Four separate arms of a small racing quadcopter meet at its centre. This part fixes their places, so that propellers 2.3 mm apart do not touch. 2,000 a year.

Datum: frame centre, top face of the clamp plate, z up.

- Clamp plate: 1.5 mm thick. It has 4.8 mm holes at (±5.4, ±6.6) and a cross-shaped opening along x and y, 12.4 mm long and 2.4 mm wide.
- Arms: 3 mm thick, directly under it. Each has a 4.5 mm reamed hole on the same centres. Their roots leave a cross-shaped gap 12.06 mm long and 2.06 mm wide.
- An M3 screw comes up through each hole and ends at z = 1.5.
- Hexagonal spacers, 4 mm across flats, stand at (±10, ±10). A circuit board lies at z = 3.
- Each arm brings 2.8 N of lift, 60 mm from the centre, and 0.027 N m about the vertical.

The arms must not swing about their screws, so each needs a round seat and a second contact away from it. Four 4.47 mm bosses fill the reamed holes with 0.03 mm of play on diameter. A cross key with ribs 2 mm wide and 12 mm long gives each arm two faces to bear on, 0.03 mm away. Key and bosses are milled in one set-up, because an error between them would turn every arm.

Both reach down 4.2 mm: through the clamp plate and 2.7 mm into the arms, stopping 0.3 mm short of their undersides so that the arms can still be clamped. A 0.3 mm chamfer leads them in.

The M3 threads run through boss and flange, 5.7 mm in all. The boss wall around them is only 0.7 mm, which is why I take 7075-T6. The flange is 1.5 mm thick, flush with the screw ends and 1.5 mm under the board. Its four lobes stay clear of the spacers.

The part in CadQuery (millimetres):

```python
"""Locator. The flange lies on the clamp plate (z = 0); key and bosses point down. Each arm sits on a boss and between two ribs of the key."""

import cadquery as cq

M3 = (3, 0.5)
ARM_SCREW_AT = (5.4, 6.6)
LOCATOR_T, LOCATOR_LOBE_R, LOCATOR_WAIST = 1.5, 2.8, 1.5
BOSS_SEAT_D = 4.5
BOSS_PLAY = 0.03
KEY_W, KEY_L, KEY_H, KEY_ROOT_R = 2, 12, 4.2, 1.1  # cross key between the arm roots, as high as the bosses
LEAD_IN = 0.3
BOSS_D = BOSS_SEAT_D - BOSS_PLAY
CORNERS = [(-1, 1), (-1, -1), (1, -1), (1, 1)]  # rear right, front right, front left, rear left


def four(x, y):
    return [(sx * x, sy * y) for sx, sy in CORNERS]


def cross_key():
    return (
        cq.Workplane("XY")
        .slot2D(KEY_L, KEY_W)
        .extrude(-KEY_H)
        .union(cq.Workplane("XY").slot2D(KEY_L, KEY_W, 90).extrude(-KEY_H))
        .edges("|Z")
        .edges(cq.selectors.BoxSelector((-KEY_W, -KEY_W, -2 * KEY_H), (KEY_W, KEY_W, KEY_H)))
        .fillet(KEY_ROOT_R)
    )


def clover(at, lobe_r, waist, blend_r, thickness):
    """Four round lobes on a rectangle of half sides waist."""
    lobes = cq.Workplane("XY").pushPoints(four(*at)).circle(lobe_r).extrude(thickness)
    return (
        cq.Workplane("XY")
        .rect(2 * waist[0], 2 * waist[1])
        .extrude(thickness)
        .union(lobes)
        .edges("|Z")
        .filter(lambda e: min(abs(abs(e.Center().x) - waist[0]), abs(abs(e.Center().y) - waist[1])) < 1e-6)
        .fillet(blend_r)
    )


flange = clover(ARM_SCREW_AT, LOCATOR_LOBE_R, [a + LOCATOR_WAIST for a in ARM_SCREW_AT], 2.5, LOCATOR_T)
bosses = cq.Workplane("XY").pushPoints(four(*ARM_SCREW_AT)).circle(BOSS_D / 2).extrude(-KEY_H)

locator = (
    flange.union(bosses)
    .union(cross_key())
    .faces("<Z")
    .edges()
    .chamfer(LEAD_IN)
    .faces(">Z")
    .workplane(origin=(0, 0, 0))
    .pushPoints(four(*ARM_SCREW_AT))
    .hole(M3[0])
)

result = locator
```
